On a child's prosthetic elbow the fitter sets the friction with one M4 button-head screw. Your part carries its force past the forearm's plastic ear to a stack of disc springs.

Measure from the arm's middle, outward. The last spring's inner edge, 8.2 mm across, waits at 21.5. The axle is 7.96 mm in diameter, ends at 23.9, and is tapped for the screw. The ear lies between 24.5 and 27.6 and has a reamed hole of 10.4. The screw's head is 7.6 across, and its underside starts at 26.8.

The force is 510 N. As the brake wears, you move inward by up to 1.6 mm. Over that whole travel the axle's end must not stop you, and you must still guide the ear, which swings with you. Sweat is certain. We build 800 arms a year.

The sleeve has to reach over the axle's end and stop short of it. So it is a cup: an 8 mm bore, 4 mm deep, slides on the axle, and a 1.3 mm floor with a 4.3 hole takes the screw's push. Between floor and axle are 1.6 mm, exactly the travel asked for.

Outside it is 10.3 mm, a running fit in the ear. The wall is then 1.15 mm, with 33 mm² of section, so 510 N gives about 15 MPa in compression. Its open end bears on the spring's inner edge.

At full travel the floor has sunk well into the ear. A rim 0.6 mm high round the screw's head keeps 1.3 mm of the sleeve bearing there, where the floor alone would leave 0.7.

Everything is round, so I turn it from 303 stainless, which cuts cleanly and stands sweat. A chamfer at the inner end leads it into the hole.

The model, in FreeCAD:

```python
"""Thrust sleeve. Its open inner end is at z = 0, 21.5 mm from the arm's middle, and Z points outward."""

import FreeCAD as App
import Part
from FreeCAD import Vector

LEAD_IN = 0.3
EAR_HOLE_D = 10.4
AXLE_D = 8
PIVOT_SCREW_Y = 26.8
DISC_SPRINGS = 4
DISC_SPRING_FITTED = 0.87
PRESSURE_Y = 18  # where the stack of springs begins, from the arm's middle
SLEEVE_D, SLEEVE_Y, SLEEVE_HOLE_D, SLEEVE_FLOOR_T = EAR_HOLE_D - 0.1, PRESSURE_Y + DISC_SPRINGS * DISC_SPRING_FITTED, 4.3, 1.3
SLEEVE_RIM, SLEEVE_RIM_BORE = 0.6, 8.4  # round the screw's head, so that the sleeve still bears in the ear at the end of its travel
SLEEVE_L, SLEEVE_BORE_DEPTH = PIVOT_SCREW_Y + SLEEVE_RIM - SLEEVE_Y, PIVOT_SCREW_Y - SLEEVE_FLOOR_T - SLEEVE_Y

sleeve = Part.makeCylinder(SLEEVE_D / 2, SLEEVE_L)
sleeve = sleeve.makeChamfer(LEAD_IN, [e for e in sleeve.Edges if abs(e.CenterOfMass.z) < 0.01])
sleeve = sleeve.cut(Part.makeCylinder(SLEEVE_HOLE_D / 2, SLEEVE_L + 2, Vector(0, 0, -1)))
sleeve = sleeve.cut(Part.makeCylinder(AXLE_D / 2, SLEEVE_BORE_DEPTH + 1, Vector(0, 0, -1)))
sleeve = sleeve.cut(Part.makeCylinder(SLEEVE_RIM_BORE / 2, SLEEVE_RIM + 1, Vector(0, 0, SLEEVE_L - SLEEVE_RIM)))

result = sleeve
Part.show(result)
```
